The front cover assembly of a mobile robot hangs from a 3 mm steel ledge, which has to stand firmly above the frame at four points. The frame's seats are 50 mm above the ground and the ledge's underside is at 97 mm. An M8 x 60 screw passes down through the ledge at each point into a thread in the frame, and clamps with about 15 kN. Two of the points lie 16 mm from the nearest edge of their seat, and two 14 mm. The assembly comes off as one for service, and the spacers should come with it. 400 are needed a year.

Each point needs a column 47 mm long that the screw can squeeze without crushing it. A plain sleeve does that. It is turned and drilled from mild steel bar, 20 mm across with a 9 mm bore for the M8 screw.

The end faces are the weakest place, because a 0.5 mm chamfer cuts them back to 19 mm. That leaves 220 mm², and 15 kN gives 68 MPa, under a third of the steel's yield. The radius of 10 mm also stays inside the seats, whose nearest edge is 14 mm away.

Steel lets the sleeve be welded to the ledge, so no loose spacers have to be lined up when the nose goes back on. The screw keeps 10 mm of thread in the frame.

CAD program (FreeCAD, mm):

```python
"""Nose spacer. It stands on z = 0, the frame's seat, which is 50 mm above the ground."""

import FreeCAD as App
import Part
from FreeCAD import Vector

CLEAR = {3: 3.4, 4: 4.5, 5: 5.5, 6: 6.6, 8: 9, 10: 11, 12: 13.5}
SHEET = 3
HEAVY = 25
FLOOR_Z = 25
FLOOR_TOP = FLOOR_Z + HEAVY
LEDGE_Z = 100
NOSE_SPACER_D = 20
bore = CLEAR[8]
outside = NOSE_SPACER_D
length = LEDGE_Z - SHEET - FLOOR_TOP
edge = 0.5

part = Part.makeCylinder(outside / 2, length)
part = part.makeChamfer(edge, [e for e in part.Edges if isinstance(e.Curve, Part.Circle)])
part = part.cut(Part.makeCylinder(bore / 2, length + 2, Vector(0, 0, -1)))

result = part
Part.show(result)
```
